Rear half of a serving robot's bell skirt. It hides the base, and caretakers take it off to change batteries. Datum: floor, robot centre, rear +y.

It meets the front half in the plane y = −15, 512 mm wide at the hem and 180 mm at the waist. It reaches back to y = 266 at the hem, which is 25 mm above the floor, and to y = 72 under the torso at z = 1,010.

It takes:
- an 18 mm sonar at z = 184 and a charging socket with a 12 mm neck at z = 290, both on the centre line
- a flush service hatch, 160 × 165 mm with 70 mm corners, centred at z = 887
- a lug bonded inside the top edge, by which the shell hangs on two posts under the waist plate
- four M4 screws into a hem rail at z = 91, at 36, 72, 108 and 144° from +x; the rail slides 9 mm up and down
- one M4 screw each side, with a 12 mm washer, into a stay at y = −3, z = 782

The stay may be 1.5 mm out in any direction. Knocks from chairs and shoes, wet mopping. 200 a year.

This is a large open shell, and 200 a year will not pay for an injection tool almost a metre high. Vacuum forming needs only one cheap mould. ABS takes knocks and paint; the wall is 4 mm.

The given parting plane runs through the widest line of the bell, so the half has no undercut and draws straight off its tool. The edge stops 0.2 mm short of the plane, so the halves do not fight, and 2 mm short of the torso, so the top edge never bears on it.

All openings are routed after forming. The hatch gets 0.6 mm all round. Sonar and socket holes have 0.2 mm over their threads. The lug sets the shell's height. The hem screws locate the hem sideways and fore and aft, and their rail follows it up and down, so their holes are an ordinary 4.5 mm. At the stay they are 7 mm, which leaves the 1.5 mm round an M4 that the stay needs. With the screw hard against one side, the 12 mm washer still covers the hole; a bare 7.6 mm head would not.

The model, in CadQuery:

```python
"""Skirt back."""

import math
import cadquery as cq

SIDES = (1, -1)  # left, right
CLEAR = {3: 3.4, 4: 4.5, 5: 5.5, 6: 6.6, 8: 9}  # clearance holes
THICK_PLATE = 6
HEM = 25
WAIST = 1010
SEAM_Y = -15  # the skirt's halves meet in one plane, so that each leaves its tool
SEAM_GAP, WAIST_GAP = 0.2, 2  # each half stops so far short of the seam, and of the torso
HEM_FLOAT = 9  # both halves hang from the waist plate, and slide so far up and down at the hem: 5 for forming, 3 for the welded mast, 1 for warmth
SKIRT_WALL = 4
HEM_RING = 256, -258, 266  # half width, front, back
SKIRT = [(z, half, front, back, SEAM_Y, 2, 2) for z, half, front, back in [
    (0, *HEM_RING), (70, *HEM_RING), (140, *HEM_RING), (240, 255, -257, 262), (360, 247, -254, 247), (500, 227, -241, 217),
    (650, 195, -211, 176), (790, 156, -170, 134), (890, 123, -126, 99), (960, 100, -89, 80), (WAIST, 90, -70, 72), (1035, 88, -65, 70)]]
SONAR_D = 18
HATCH_W, HATCH_H, HATCH_R, HATCH_Z, HATCH_GAP = 160, 165, 70, 887, 0.6  # it lies flush with the skirt
REAR_SONAR_Z = 184
CHARGE_Z = 290
BASE_Z = 70
RAIL_T = 12
SKIRT_SCREW_STEP = 36
STAY_Z = 782
STAY_Y = -3
STAY_HOLE = 7
BASE_TOP = BASE_Z + THICK_PLATE
SKIRT_TOP = WAIST - WAIST_GAP
RAIL_Z = BASE_TOP + HEM_FLOAT


def polar(r, angle):
    return r * math.cos(math.radians(angle)), r * math.sin(math.radians(angle))


def smoothed(rows, count):
    """Rows at even steps on smooth curves through the given ones."""
    steps = [max(math.dist(a[:2], b[:2]), math.dist(a[2:4], b[2:4]), abs(a[4] - b[4])) for a, b in zip(rows, rows[1:])]
    rates = [[(v - u) / h for u, v in zip(a, b)] for a, b, h in zip(rows, rows[1:], steps)]
    slopes = [rates[0], *([(p * j + q * h) / (h + j) * (p != 0 != q) for p, q in zip(a, b)] for a, b, h, j in zip(rates, rates[1:], steps, steps[1:])), rates[-1]]
    out = []
    for i in range(count):
        s, k = i * sum(steps) / (count - 1), 0
        while k < len(steps) - 1 and s > steps[k]:
            s, k = s - steps[k], k + 1
        t, h = s / steps[k], steps[k]
        out.append([(1 + 2 * t) * (1 - t) ** 2 * a + t * (1 - t) ** 2 * h * p + t * t * (3 - 2 * t) * b + t * t * (t - 1) * h * q for a, b, p, q in zip(rows[k], rows[k + 1], slopes[k], slopes[k + 1])])
    return out


def ring(z, half, front, back, middle, full_front, full_back, count=24):
    """Points round a level section, from the back."""
    points = []
    for k in range(count):
        c, s = math.cos(2 * math.pi * k / count), -math.sin(2 * math.pi * k / count)
        n = full_back if c > 0 else full_front
        r = (abs(c) ** n + abs(s) ** n) ** (-1 / n)
        points.append(cq.Vector(half * s * r, middle + ((back if c > 0 else front) - middle) * abs(c) * r, z))
    return points


def skin(rings, depth):
    """The loft through the rings, or the surface that lies so deep under it."""
    sunk = []
    for i, points in enumerate(rings):
        below, above = rings[max(i - 1, 0)], rings[min(i + 1, len(rings) - 1)]
        moved = [p - (points[(k + 1) % len(points)] - points[k - 1]).cross(above[k] - below[k]).normalized() * depth for k, p in enumerate(points)]
        if i in (0, len(rings) - 1):  # the ends stay flat
            way = (points[0] - points[8]).cross(points[0] - points[16]).normalized()
            level = sum(p.dot(way) for p in moved) / len(moved)
            moved = [p + way * (level - p.dot(way)) for p in moved]
        edge = cq.Edge.makeSpline(moved, periodic=True, parameters=list(range(len(moved) + 1)))
        sunk.append(cq.Wire.assembleEdges([edge]))
    return cq.Solid.makeLoft(sunk)


SKIRT_RINGS = [ring(*row) for row in smoothed(SKIRT, 20)]
SKIRT_BODY = skin(SKIRT_RINGS, 0)
SKIRT_INSIDE = skin(SKIRT_RINGS, SKIRT_WALL)
SKIRT_FACE = cq.Workplane(obj=SKIRT_BODY).faces("%BSPLINE").val()


def on_skirt(point, outward):
    """The place on the skirt's surface in line with the point; its z points out, its y up the slope."""
    start, way = cq.Vector(*point), cq.Vector(*outward)
    inside = cq.Edge.makeLine(start, start + way * 400).intersect(SKIRT_BODY)
    at = max((v.Center() for v in inside.Vertices()), key=lambda p: (p - start).dot(way))
    normal = SKIRT_FACE.normalAt(at)
    normal = normal * math.copysign(1, normal.dot(way))
    return cq.Plane(origin=at, xDir=cq.Vector(0, 0, 1).cross(normal), normal=normal)


REAR = (0, 1, 0)
CHARGE_AT, REAR_SONAR_AT = (on_skirt((0, 0, z), REAR) for z in (CHARGE_Z, REAR_SONAR_Z))
STAY_AT = [on_skirt((0, STAY_Y, STAY_Z), (s, 0, 0)) for s in SIDES]
SKIRT_SCREW_AT = [on_skirt((0, 0, RAIL_Z + RAIL_T / 2), (*polar(1, k * SKIRT_SCREW_STEP), 0)) for k in (1, 2, 3, 4)]
REAR_HOLES = [(CHARGE_AT, 12.2), (REAR_SONAR_AT, SONAR_D + 0.2), *((p, STAY_HOLE) for p in STAY_AT), *((p, CLEAR[4]) for p in SKIRT_SCREW_AT)]
HOLE_DEEP = 9

shell = (
    cq.Workplane("XY", origin=(0, SEAM_Y + SEAM_GAP, HEM))
    .box(600, 300, SKIRT_TOP - HEM, centered=(True, False, False))
    .intersect(cq.Workplane(obj=SKIRT_BODY))
    .cut(cq.Workplane(obj=SKIRT_INSIDE))
)
for place, d in REAR_HOLES:
    shell = shell.cut(cq.Workplane(place).workplane(offset=-HOLE_DEEP).circle(d / 2).extrude(HOLE_DEEP + 4))

hatch = (
    cq.Workplane("XY", origin=(0, 0, HATCH_Z))
    .box(HATCH_W + 2 * HATCH_GAP, 200, HATCH_H + 2 * HATCH_GAP, centered=(True, False, True))
    .edges("|Y")
    .fillet(HATCH_R + HATCH_GAP)
)

result = shell.cut(hatch)
```
